Inside the dry pod of an underwater thruster, the front bearing must be held against 78 N of thrust, and the motor's cable cores kept off the turning shaft. With the bearing's exposed face as zero, its 19 mm outer ring lies in a bore that widens to 19.4 mm at 3 mm; at 22 mm the bore opens into a 37 mm room, whose floor has three evenly spaced M2.5 threads at 14.5 mm radius. A cable socket, 13.4 x 5.4 mm and centred at 12.6 mm radius opposite one of the threads, must reach through to the motor while its 17.4 mm wide ears are held down at that floor; the shaft is up to 10 mm thick, the motor's winding begins at 28 mm, and 1,000 are made a year.

One flanged tube does all three jobs, turned from 6061-T6 with its holes and window milled. The tube is 18.94 mm outside and 16 mm inside. Its end presses only on the bearing's outer ring, and its wall stands between cores and shaft along the whole passage.

The tube is 22 mm long, the same as the distance from bearing to floor, so the accuracy of that length sets the bearing's end play. I turn the tube's end and the flange's seat in one chucking for that reason.

The flange is 36.6 mm across and 2.5 mm thick. Three countersunk screws hold it with their heads flush, and each carries about 26 N of the thrust. A window with 0.4 mm of play lets the socket through but covers its ears, so the socket can float to meet its plug.

The model, in CadQuery:

```python
"""Bearing keeper. The face that bears on the outer ring is x = 0"""

import math
import cadquery as cq

small_lead_in = 0.3
bearing_w = 6
front_bearing_x = 51
shoulder_bore = 16
room_x = 79
keeper_x, keeper_d, keeper_flange_d, keeper_flange_t = front_bearing_x + bearing_w, 18.94, 36.6, 2.5
keeper_end_x = room_x + keeper_flange_t
keeper_screw_r = 14.5
keeper_screw_angles = (-30, 90, 210)
keeper_clear_d = 2.7
keeper_head_d = 5.6
socket_r = 12.6
socket_w = 13.4
socket_t = 5.4
socket_play = 0.4

flange_x = room_x - keeper_x
end_x = keeper_end_x - keeper_x

half_section = [
    (0, shoulder_bore / 2),
    (0, keeper_d / 2 - small_lead_in),
    (small_lead_in, keeper_d / 2),
    (flange_x, keeper_d / 2),
    (flange_x, keeper_flange_d / 2 - small_lead_in),
    (flange_x + small_lead_in, keeper_flange_d / 2),
    (end_x, keeper_flange_d / 2),
    (end_x, shoulder_bore / 2),
]

# The places of the keeper's screws
keeper_screws = [
    (-keeper_screw_r * math.sin(math.radians(a)), keeper_screw_r * math.cos(math.radians(a)))
    for a in keeper_screw_angles
]

keeper = (
    cq.Workplane("XY")
    .polyline(half_section)
    .close()
    .revolve(360, (0, 0, 0), (1, 0, 0))
    .copyWorkplane(cq.Workplane("YZ", origin=(end_x, 0, 0)))
    .pushPoints(keeper_screws)
    .cskHole(keeper_clear_d, keeper_head_d, 90, depth=2 * keeper_flange_t)
    .pushPoints([(socket_r, 0)])  # window for the socket
    .slot2D(socket_w + socket_play, socket_t + socket_play, 90)
    .cutBlind(-keeper_flange_t)
)

result = keeper
```
